We need a propeller for a racing quadcopter that turns clockwise seen from above and lifts 2 N. Datum: the motor's seat face on the rotor axis, heights upward.

- Seat 9.2 mm across, with a 5 mm stud that is plain for the first 4.2 mm. Its thread starts at 5.7 mm and ends at 12.3 mm. The nut is 6.4 mm high with a 10.4 mm flange.
- A ring guard surrounds it: inside radius about 40 mm, from 1.7 to 8.4 mm up. Keep about 2 mm clear of it, with the tips inside its height.
- The guard's spokes pass below: their tops are at −6 mm at a radius of 24 mm, and at 0 by 38 mm.

The motor gives 22 mN m steadily and 37,700 rpm without load. Blades hit gates and grass, so pilots change them often and must tell the two hands apart. Our moulds fill no wall much under 1 mm. 6,000 a year.

Blades that strike gates should bend before they break, so the part is moulded in polycarbonate.

The guard limits the diameter to 76 mm. Three blades, up to 10 mm in chord, have a pitch of 76.2 mm; towards the root the angle is held at 32 degrees. They rise outward, which keeps the tips inside the guard's height.

Thickness falls from 1.6 mm at the root to 1.25 mm at the tip. The tail stays full and drops below 1 mm only in the last eighth of the chord or less, ending in a 0.5 mm edge whose filling must be tested. At top speed a 0.4 g blade pulls with about 130 N, or 12 MPa at its root.

The hub is 6.5 mm high, so the nut clamps before its thread runs out. Six blind holes round the 5.1 mm bore leave walls of about 1 mm inside and outside them, which cool more evenly than a solid hub. A raised arrow on each blade shows the direction.

The model, in CadQuery:

```python
"""Propeller CW."""

from math import atan, copysign, cos, pi, radians, sin, sqrt, tan
import cadquery as cq

PROP_PITCH = 76.2
HUB_D, HUB_H, HUB_BORE, HUB_DRAFT = 13, 6.5, 5.1, 1  # bore for an M5 stud
HUB_CORE_D, HUB_CORE_PCD, HUB_CORE_DEPTH = 1.8, 9, 4.8
BLADES, BLADE_STEEPEST, BLADE_CAMBER = 3, 32, 0.04
BLADE_CREST = 0.25  # thickest at this share of the chord
BLADE_TRAIL, BLADE_TAIL = 0.5, 6
ARROW_R, ARROW_L, ARROW_W, ARROW_H = 11.5, 5, 3.6, 0.2
BLADE_ROWS = [(4, 8.2, 1.6, 0.3), (9, 8.8, 1.5, 0.4), (14, 9.5, 1.4, 0.6), (19, 10, 1.35, 0.85), (24, 10, 1.3, 1.15), (29, 9.6, 1.3, 1.5),
              (34, 8.7, 1.25, 1.85), (39, 7.3, 1.25, 2.2)]
BLADE_TIP, BLADE_TIP_R = [(0, 9), (27, 9), (38, 3.1)], 2.5  # plan of the blunt tip


def turned(points):
    """Revolves an (r, z) outline about z."""
    return cq.Workplane("XZ").polyline(points).close().revolve(360, (0, 0, 0), (0, 1, 0))


def blade_station(row, hand, along):
    """Height of the mean line and thickness at along = -1 (trailing edge) to 1 (leading edge): (x, y, z, thickness)."""
    r, chord, thick, rise = row
    angle = min(atan(PROP_PITCH / (2 * pi * r)), radians(BLADE_STEEPEST))
    z = HUB_H / 2 + rise + along * chord / 2 * sin(angle) + BLADE_CAMBER * chord * (1 - along ** 2)
    behind = (1 - along) / 2 - BLADE_CREST
    if behind < 0:  # an elliptic nose
        thickness = thick * sqrt(1 - (behind / BLADE_CREST) ** 2)
    else:  # a tapering tail
        thickness = thick - (thick - BLADE_TRAIL) * (behind / (1 - BLADE_CREST)) ** BLADE_TAIL
    return r, hand * along * chord / 2 * cos(angle), z, thickness / cos(angle)


hand = -1

steps = range(-90, 91, 15)  # from the trailing edge along the face, round the nose and along the back
sections = []
for row in BLADE_ROWS:
    line = [blade_station(row, hand, 2 * cos(radians(a)) - 1) for a in steps]
    points = [cq.Vector(x, y, z + copysign(t / 2, a)) for a, (x, y, z, t) in zip(steps, line)]
    sections.append(cq.Wire.assembleEdges([
        cq.Edge.makeSpline(points, parameters=[float(a) for a in steps]),
        cq.Edge.makeLine(points[-1], points[0]),
    ]))

plan = (
    cq.Workplane("XY")
    .polyline(BLADE_TIP + [(x, -y) for x, y in reversed(BLADE_TIP)])
    .close()
    .extrude(2 * HUB_H)
    .edges("|Z and >X")
    .fillet(BLADE_TIP_R)
)
blade = cq.Workplane(obj=cq.Solid.makeLoft(sections)).intersect(plan)

barb = [(ARROW_W / 6, -ARROW_L / 2), (ARROW_W / 6, 0), (ARROW_W / 2, 0)]
outline = barb + [(0, ARROW_L / 2)] + [(-x, y) for x, y in reversed(barb)]
arrow = (
    cq.Workplane("XY")
    .polyline([(ARROW_R + x, hand * y) for x, y in outline])
    .close()
    .extrude(2 * HUB_H)
)
mark = blade.translate((0, 0, ARROW_H)).intersect(arrow)
blade = blade.union(mark)

lean = HUB_H / 2 * tan(radians(HUB_DRAFT))
prop = (
    turned([(0, 0), (HUB_D / 2 - lean, 0), (HUB_D / 2, HUB_H / 2), (HUB_D / 2 - lean, HUB_H), (0, HUB_H)])
    .edges(">Z")
    .fillet(0.3)
)
for i in range(BLADES):
    prop = prop.union(blade.rotate((0, 0, 0), (0, 0, 1), i * 360 / BLADES))

bore = turned([(0, 0), (HUB_BORE / 2 + 0.3, 0), (HUB_BORE / 2, 0.3), (HUB_BORE / 2 + lean, HUB_H), (0, HUB_H)])
core = cq.Solid.makeCone(HUB_CORE_D / 2 - 0.1, HUB_CORE_D / 2, HUB_CORE_DEPTH)
cores = (
    cq.Workplane("XY", origin=(0, 0, HUB_H - HUB_CORE_DEPTH))
    .polarArray(HUB_CORE_PCD / 2, 30, 360, 2 * BLADES)
    .eachpoint(lambda loc: core.moved(loc), True)
)

result = prop.cut(bore).cut(cores)
```
